A monitor head hangs on a steel tongue that wedges into a pocket of a cast mount. Design the part that locks it there, draws it tight, and frees it when a finger pushes up. Origin: middle of the pocket on the mount's rear face; y up, z rearward, mm.

- Guides: four posts, 6 in diameter and 2.7 high, capped by 9 wide washers, at (±17, 17.5) and (±38, -18.5).
- Tongue: a channel of 2.5 steel sheet, open below, 81 wide and 14.4 high; it may enter 10 aside. Seated, its upper rear corner is at y 7.2, z 1.1, and its end face, the 2.5 high edge of the web, slopes 10 degrees to your travel. Tolerance and wear can shift its seat by 0.3 in z.
- Spring: bore 4.6, 16 long, between y 26 and a lug at y 42 with a 3.2 slot. It pushes down.
- Cover: its face is at z 10, with a slot 63 wide from y -21.4 up. The neck fills everything above y -8.

Bending the head can push the tongue out with 400 N. The tongue must be able to click in by itself. 40,000 a year.

The latch is a flat frame, 2.5 thick, that slides on the posts. Its window is 104 wide, so the tongue passes even when it comes in 10 aside.

A wedge, 20 wide, hangs from the window's upper edge. It drops 3.4 behind the tongue's end, and its 10 degree face draws the tongue in. Friction on the wedge and under the washers, about 7 degrees each, adds up to more than 10, so a pull can't lift it. The tongue's edge is only 2.5 high, so the 400 N spread over 20 x 2.5, which is 8 MPa. The slots for the posts allow 3.9 up, to release, and 1.6 further down for tolerance and wear.

Three small ramps behind the wedge let the entering tongue lift it. The button, 62 x 7, comes out under the neck and stays 0.6 below it when pushed. A tail runs through the spring and keeps it in place.

Frame, wedge, ramps and button in one piece call for die casting. I use zinc, with the button cored from the front, and nickel plate for sliding and looks.

CAD program (CadQuery, mm):

```python
"""Latch. A frame round the tongue: pushing its button up lifts the wedge that stands behind the tongue's web and draws it home.

The origin is in the middle of the pocket, but 20 in front of the mount's rear face, which is at z = MOUNT_TOP.
"""

from math import cos, radians, sin, tan
import cadquery as cq

COLUMN_L = 353
TONGUE_TOP = 9.3
TONGUE_WEB = 11.5
TAPER = 10  # a side, of the tongue and its pocket, and of the latch's wedge
AXIS_Z = 34
BUTTON_W, BUTTON_H, BUTTON_Y, BUTTON_Z = 62, 7, -16, 33
MOUNT_TOP = 20
POCKET_HALF = 52
POSTS = [(s * x, y) for x, y in ((17, 17.5), (38, -18.5)) for s in (-1, 1)]  # they guide and stop the latch
POST_D = 6
LATCH_T, LATCH_Z, LATCH_TOP, BOLT_HALF = 2.5, MOUNT_TOP + 0.2, 26, 10
LATCH_BITE, LATCH_TRAVEL, LATCH_RESERVE = 3.4, 3.9, 1.6  # the wedge can run on by its reserve, to take up 0.3 of tolerance and wear
LATCH_BACK = LATCH_Z + LATCH_T
LATCH_SPRING_L = 16


def level(z):
    return cq.Workplane("XY", origin=(0, 0, z))


def rounded(z, points, width, height, radius):
    """Rectangles with round corners, centred on the points at height z."""
    return level(z).pushPoints(points).rect(width - 2 * radius, height - 2 * radius).offset2D(radius)


def drafted(half, z0, z1, draft):
    """A long bar along y that is 2 x half wide at z0 and widens by the draft up to z1."""
    wide = half + abs(z1 - z0) * tan(radians(draft))
    return (
        cq.Workplane("XZ")
        .polyline([(-half, z0), (half, z0), (wide, z1), (-wide, z1)])
        .close()
        .extrude(2 * COLUMN_L, both=True)
    )


def pocket_half_height(z):
    return (TONGUE_TOP / sin(radians(TAPER)) - AXIS_Z + z) * tan(radians(TAPER))


CATCH_Z = AXIS_Z - TONGUE_WEB * cos(radians(TAPER)) - TONGUE_TOP * sin(radians(TAPER))  # the rear edge of the tongue's web
CATCH_Y = pocket_half_height(CATCH_Z)


def bolt_face(y):
    return y, CATCH_Z + (CATCH_Y - y) * tan(radians(TAPER))


tip, above, below, side = CATCH_Y - LATCH_BITE, CATCH_Y + LATCH_RESERVE + 0.5, BUTTON_Y + BUTTON_H / 2 + 1, POCKET_HALF + 5
stroke, crest = LATCH_TRAVEL + LATCH_RESERVE, LATCH_BACK + 4.3

right = [(26, -21), (32, -28), (44, -28), (side, -16), (side, 13), (24, LATCH_TOP)]
left = [(-x, y) for x, y in reversed(right)]
frame = level(LATCH_Z).polyline(right + left).close().extrude(LATCH_T).edges("|Z").fillet(3)
window = rounded(LATCH_Z, [(0, (above + below) / 2)], 2 * POCKET_HALF, above - below, 2).extrude(LATCH_T)
slots = rounded(
    LATCH_Z, [(x, y + LATCH_RESERVE - stroke / 2) for x, y in POSTS], POST_D + 0.3, POST_D + stroke, 2.8
).extrude(LATCH_T)
# runs through the spring
pin = (
    level(LATCH_Z)
    .center(0, LATCH_TOP - 1 + (LATCH_SPRING_L + 6) / 2)
    .rect(2.6, LATCH_SPRING_L + 6)
    .extrude(LATCH_T)
)

# the wedge
wedge = (
    cq.Workplane("YZ")
    .polyline([bolt_face(above + 1), (above + 1, LATCH_BACK), (tip + 0.5, LATCH_BACK), (tip, LATCH_BACK - 0.5), bolt_face(tip)])
    .close()
    .extrude(BOLT_HALF, both=True)
)
latch = frame.cut(window).cut(slots).union(pin).union(wedge)

# three ramps on which the tongue lifts it
ramp = (
    cq.Workplane("YZ")
    .polyline([(tip + 0.5, LATCH_BACK), (tip + 12, LATCH_BACK), (tip + 6, crest), (tip + 4.8, crest)])
    .close()
    .extrude(BOLT_HALF, both=True)
    .intersect(drafted(1.1, crest, LATCH_BACK, 2))
)
for x in (2 - BOLT_HALF, 0, BOLT_HALF - 2):
    latch = latch.union(ramp.translate((x, 0, 0)))

button = (
    rounded(LATCH_BACK, [(0, BUTTON_Y)], BUTTON_W, BUTTON_H, 3)
    .extrude(BUTTON_Z - LATCH_BACK, taper=1)
    .faces(">Z")
    .edges()
    .fillet(1.5)
)
# cored
core = rounded(LATCH_Z, [(0, BUTTON_Y)], BUTTON_W - 3, BUTTON_H - 3, 1.5).extrude(BUTTON_Z - LATCH_Z - 1.6, taper=2)

result = latch.union(button).cut(core)
```
